This is one blade of a two-blade, 760 mm propeller that turns clockwise, seen from above, on a spraying drone. It swings on an upright 8 mm shoulder screw, 35 mm from the shaft's axis, in a bush 10 mm across and 10 long, between a 24 mm washer above and a 14 mm one below, and must fold at least 90° to either side before it meets 9 mm posts that stand 23 mm inward of the pivot and 13 mm to each side. In a full hover it lifts 53 N at 3,200 rpm, at most 90 N at 4,200, in sun, rain and pesticide; 1,200 are wanted a year.

At 1,200 a year of one hand, a mould pays and laid-up carbon doesn't. I take PA6-GF30, and the eye is reamed afterwards for its bush.

The blade reaches 345 mm from the pivot. Its chord is 73 mm at the widest and 19 at the tip. The angle falls from 18° to 7.5°, a pitch of about 300 mm over most of the length. Beyond the root the section is 6 to 8% thick, thickest about a fifth of the chord back, which keeps the mass forward against flutter.

About 89 g, centred 168 mm from the shaft, pull 2.9 kN at 4,200 rpm. The eye is 32 mm across and 10 thick. Thick nylon shrinks into voids, so grooves core the eye's back and flutes the neck. The grooves stop 55° short of the neck on each side, so its ribs run in at full depth. That leaves 196 mm² beside the hole and a mean of 15 MPa; the peak at the hole is far higher and needs a spin test. So does the fluted neck, which is the least section: about 170 mm² carry 2.8 kN, a mean of 17 MPa, and by a rough sum the lift's bending at least doubles that at its underside.

The part in CadQuery (millimetres):

```python
"""Propeller blade CW."""

import math
from math import cos, radians, sin, tan
import cadquery as cq

PROP_D = 760
BLADE_PIVOT = 35
BLADE_EYE = 16
BLADE_EDGE = 0.6
BLADE_T = 10
BLADE_HOLE = 10  # the eye holds a bush, and pulls on it with 2.9 kN at 4200 rpm
FLUTE_W, FLUTE_Y, FLUTE_END, BLADE_SKIN, EYE_GROOVE = 2.4, (-6.5, 0, 6.5), 62, 4.5, (10.7, 2.5)  # narrow cores keep the thick root free of voids
GROOVE_STOP = 55  # degrees each side of the neck, whose ribs run into the eye at full depth
BLADE_ROWS = ((0, 13, -13, 9.4, 0, 0.4), (22, 13, -13, 9.4, 0, 0.4), (34, 14, -16, 8.6, 2, 0.5), (50, 17, -24, 7, 11, 0.7), (72, 21, -38, 6.1, 18, 0.95),
              (102, 24, -46, 5.9, 17.5, 0.95), (160, 24, -43, 5.4, 13.5, 0.95), (240, 20, -33, 4, 10, 0.95), (320, 13, -22, 2.3, 8, 0.95),
              (PROP_D / 2 - BLADE_PIVOT, 5, -14, 1.6, 7.5, 0.95))
BLADE_CAMBER = 0.38  # 5% of the chord, clear of the root; the section is 6 to 8% thick, most at about a fifth of the chord, against flutter


def smooth(rows, count):
    """Rows at even steps on curves that pass through the given ones and never overshoot them."""
    steps = [math.hypot(b[0] - a[0], sum(abs(v - u) for u, v in zip(a[1:4], b[1:4])) / 3) for a, b in zip(rows, rows[1:])]
    rates = [[(v - u) / h for u, v in zip(a, b)] for a, b, h in zip(rows, rows[1:], steps)]
    slopes = [rates[0], *([2 * p * q / (p + q) if p * q > 0 else 0 for p, q in zip(a, b)] for a, b in zip(rates, rates[1:])), rates[-1]]
    out = []
    for i in range(count):
        s, k = i * sum(steps) / (count - 1), 0
        while k < len(steps) - 1 and s > steps[k]:
            s, k = s - steps[k], k + 1
        t, h = s / steps[k], steps[k]
        out.append([(1 + 2 * t) * (1 - t) ** 2 * a + t * (1 - t) ** 2 * h * p + t * t * (3 - 2 * t) * b + t * t * (t - 1) * h * q
                    for a, b, p, q in zip(rows[k], rows[k + 1], slopes[k], slopes[k + 1])])
    return out


def blade_sections():
    """Upper and lower points of each aerofoil, from the leading edge back."""
    for x, lead, trail, thick, pitch, blunt in smooth(BLADE_ROWS, 56):
        upper, lower = [], []
        for k in range(11):
            u = (1 - cos(math.pi * k / 10)) / 2
            y = lead + (trail - lead) * u
            middle = y * tan(radians(pitch)) + (blunt - BLADE_ROWS[0][5]) * BLADE_CAMBER * (lead - trail) * u * (1 - u)
            half = BLADE_EDGE / 2 + (thick - BLADE_EDGE) / 2 * (sin(math.pi * u ** (1.4 - blunt)) ** blunt if 0 < k < 10 else 0)
            upper.append(cq.Vector(x, y, middle + half))
            lower.append(cq.Vector(x, y, middle - half))
        yield upper, lower


def blade_form():
    wires = [
        cq.Wire.assembleEdges([
            cq.Edge.makeSpline(upper, parameters=list(range(11))),
            cq.Edge.makeLine(upper[-1], lower[-1]),
            cq.Edge.makeSpline(lower[::-1], parameters=list(range(11))),
            cq.Edge.makeLine(lower[0], upper[0]),
        ])
        for upper, lower in blade_sections()
    ]
    r, z = BLADE_EYE, BLADE_T / 2
    eye = (
        cq.Workplane("XZ")
        .polyline([(0, -z), (r - 0.2, -z), (r, -1), (r, 1), (r - 0.2, z), (0, z)])
        .close()
        .revolve(360, (0, 0), (0, 1))
        .rotate((0, 0, 0), (0, 0, 1), 180)
    )
    return cq.Workplane(obj=cq.Solid.makeLoft(wires)).union(eye)


def groove_outline(z, width):
    """An arc-shaped slot round the eye's back, at height z."""
    radius, a = EYE_GROOVE[0], radians(GROOVE_STOP)
    inner, outer = radius - width / 2, radius + width / 2
    tip_x = radius * cos(a) + width / 2 * sin(a)
    tip_y = radius * sin(a) - width / 2 * cos(a)
    return (
        cq.Workplane("XY", origin=(0, 0, z))
        .moveTo(outer * cos(a), outer * sin(a))
        .threePointArc((-outer, 0), (outer * cos(a), -outer * sin(a)))
        .threePointArc((tip_x, -tip_y), (inner * cos(a), -inner * sin(a)))
        .threePointArc((-inner, 0), (inner * cos(a), inner * sin(a)))
        .threePointArc((tip_x, tip_y), (outer * cos(a), outer * sin(a)))
        .close()
        .val()
    )


def blade_cores(form):
    """What the mould cores out of the root. From above: a groove round the eye's back, under its washer. From below: the same, and flutes along the neck."""
    radius, depth = EYE_GROOVE
    top = groove_outline(BLADE_T / 2, FLUTE_W)
    bottom = groove_outline(BLADE_T / 2 - depth, FLUTE_W - 2 * depth * tan(radians(2)))
    above = cq.Workplane(obj=cq.Solid.makeLoft([top, bottom], True)).faces("<Z").edges().fillet(0.8)

    below = above.rotate((0, 0, 0), (1, 0, 0), 180)
    lowered = form.translate((0, 0, -BLADE_SKIN))
    for y in FLUTE_Y:
        start = math.sqrt(radius ** 2 - y ** 2) + 0.6
        flute = (
            cq.Workplane("XY", origin=((start + FLUTE_END) / 2, y, -BLADE_T))
            .slot2D(FLUTE_END - start + FLUTE_W + 0.2, FLUTE_W + 0.2)
            .extrude(2 * BLADE_T, taper=1)
            .intersect(lowered)
        )
        below = below.union(flute)
    return above, below


def make_blade_ccw():
    form = blade_form()
    above, below = blade_cores(form)
    bore = cq.Workplane("XY").circle(BLADE_HOLE / 2).extrude(BLADE_T, both=True)
    return form.cut(above).cut(below).cut(bore)


result = make_blade_ccw().mirror("XZ")
```
